The front wheel of each track on a washing robot slides 4 mm either way to tension its belt, and this part clamps the wheel's bearing housing from the far side of the 5 mm wall it slides on. Four M5 screws come through the housing's 6 mm flange and slots in the wall, on a 32.5 mm square about the wheel's axis; an M5 jack screw pushes from behind, level with the axis and 6 mm in from the wall, against a belt pull of up to 470 N besides the pretension. The robot's floor is 23 mm above the axis, the place is wet, and each robot has two.

Loose nuts behind a slotted wall would turn and be hard to hold, so one plate carries all four threads and also gives the jack screw something to push.

It is 10 mm thick. An M5 x 20 screw uses 11 mm in flange and wall and still has 9 mm of thread in the aluminium. The jack screw, 6 mm from the wall, lands well inside the 10 mm edge. At 44 mm high the plate clears the floor by 1 mm and leaves 3.2 mm of metal outside the threads; it is 46 mm long.

The outline and a 20 mm centre hole are laser-cut in 6061, then the four holes are drilled and tapped in a jig, so they match the housing. Anodising protects it from the wash water.

CAD program (build123d, mm):

```python
"""Tension plate."""

from build123d import *

SIDES = (-1, 1)  # signs for the holes on either side of the wheel's axis, in x and in y
HOUSING_PCD = 46
SHAFT_HOLE = 20
HOUSING_SCREWS = [(a * HOUSING_PCD / 8 ** 0.5, b * HOUSING_PCD / 8 ** 0.5) for a in SIDES for b in SIDES]
TENSION_L = 46
TENSION_H = 44
TENSION_T = 10

with BuildPart() as plate:
    with BuildSketch():
        RectangleRounded(TENSION_L, TENSION_H, 3)
        Circle(SHAFT_HOLE / 2, mode=Mode.SUBTRACT)
        with Locations(*HOUSING_SCREWS):
            Circle(5 / 2, mode=Mode.SUBTRACT)
    extrude(amount=TENSION_T)

result = plate.part
```
